When the driver lets go of the key, this spring brings a car door lock's plug back to the middle from 45 degrees either way. It surrounds a fixed 16.5 mm boss, inside a 25 mm circle, with 4.3 mm of axial room up to the lever. In line at rest are a fixed finger, 7.2 to 8.2 mm from the axis, and the plug's lug, out to 6.9 mm, each 4.8 mm wide, though from 7.4 mm outward the finger's flanks are rounded off at 1.5 mm radius; the plug's neck inside them has a radius of 4.2 mm. The return torque should start at about 0.04 N m and stay under 0.12 N m, for 15,000 uses in a damp door, and 100,000 springs are made a year.

One coil serves both directions if its two legs cross and straddle finger and lug together. Whichever way the lug turns, it carries one leg off while the finger holds the other, and the coil winds tighter.

The wire is 1 mm stainless spring wire (301). In the lock at rest, three turns at 18.8 mm mean diameter stand 4.1 mm high, which fits the 4.3 mm. Wound by another 45 degrees as the plug turns, the coil shrinks to about 17.1 mm inside and still clears the boss. That turn adds about 0.04 N m to the preload. At 0.09 N m the wire sees 32 × 90 / (π × 1³) = 917 MPa, which calls for hard-drawn wire.

In the lock the legs stand 4.8 mm apart, face to face, so there is almost no free play at rest. They turn inward on a 1.5 mm inside radius, which stretches the wire's skin by 25%, and end 3.7 mm from the axis along the lug, just outside the neck.

Coiled to the shape that it has in the lock, the spring would have no preload, and its torque would start at zero instead of 0.04 N m. So it is coiled with one leg 45 degrees short of its place, which makes 2.91 turns at 19.6 mm mean diameter, and is wound up by those 45 degrees when it is fitted. The program draws it as coiled.

CAD program (FreeCAD, mm):

```python
"""Centring spring, drawn as coiled; it is wound up by 45 degrees when it is fitted."""

import math
import FreeCAD as App
import Part
from FreeCAD import Vector

LUG_W = 4.8
CENTRE_R = 9.4
CENTRE_WIRE = 1
CENTRE_PITCH = 1.02
CENTRE_TURNS = 3
CENTRE_BEND, CENTRE_TIP, CENTRE_LEG = 2, 3.7, (LUG_W + CENTRE_WIRE) / 2
CENTRE_LEAD = math.degrees(math.asin((CENTRE_LEG - CENTRE_BEND) / (CENTRE_R - CENTRE_BEND)))
# The sizes above hold in the lock at rest; the same wire is coiled in fewer, wider turns
PRELOAD_TURN = 45
REST_TURNS = CENTRE_TURNS + CENTRE_LEAD / 180
FREE_TURNS = REST_TURNS - PRELOAD_TURN / 360
FREE_R = CENTRE_R * REST_TURNS / FREE_TURNS


def tan(degrees):
    return math.tan(math.radians(degrees))


def tangent_arc(start, along, end):
    """Arc from start to end that sets off in the unit direction along."""
    chord = end - start
    halfway = along + chord * (1 / chord.Length)
    middle = start + halfway * (chord.Length / halfway.Length ** 2)
    return Part.Arc(start, middle, end).toShape()


def centring_spring_path():
    """Once wound up, the ends pass each other and turn inward, so that either leg winds the coil tighter."""
    helix = Part.makeHelix(CENTRE_PITCH, CENTRE_PITCH * FREE_TURNS, FREE_R)
    helix.rotate(Vector(0, 0, 0), Vector(0, 0, 1), -CENTRE_LEAD)
    coil = helix.Edges[0]
    knee = (CENTRE_LEG - CENTRE_BEND) / tan(CENTRE_LEAD)
    lead = math.radians(CENTRE_LEAD)
    bends, knees, tips = [], [], []
    for end, way in ((coil.FirstParameter, -1), (coil.LastParameter, 1)):
        # Bends and legs keep their shape when the coil is wound up
        start = coil.valueAt(end)
        along, inward = coil.tangentAt(end) * way, Vector(-start.x, -start.y, 0).normalize()
        turned = start + along * (CENTRE_BEND * math.cos(lead)) + inward * (CENTRE_BEND * (1 - math.sin(lead)))
        bend = tangent_arc(start, along, Vector(turned.x, turned.y, start.z))
        bends.append(bend)
        knees.append(bend.valueAt(bend.LastParameter))
        tips.append(knees[-1] + bend.tangentAt(bend.LastParameter) * (knee - CENTRE_TIP))
    return Part.Wire([
        Part.LineSegment(tips[0], knees[0]).toShape(),
        bends[0],
        coil,
        bends[1],
        Part.LineSegment(knees[1], tips[1]).toShape(),
    ])


path = centring_spring_path()
d = CENTRE_WIRE

leg = path.Edges[0]
profile = Part.Circle(leg.valueAt(leg.FirstParameter), leg.tangentAt(leg.FirstParameter), d / 2).toShape()
result = path.makePipeShell([Part.Wire([profile])], True, False)
Part.show(result)
```
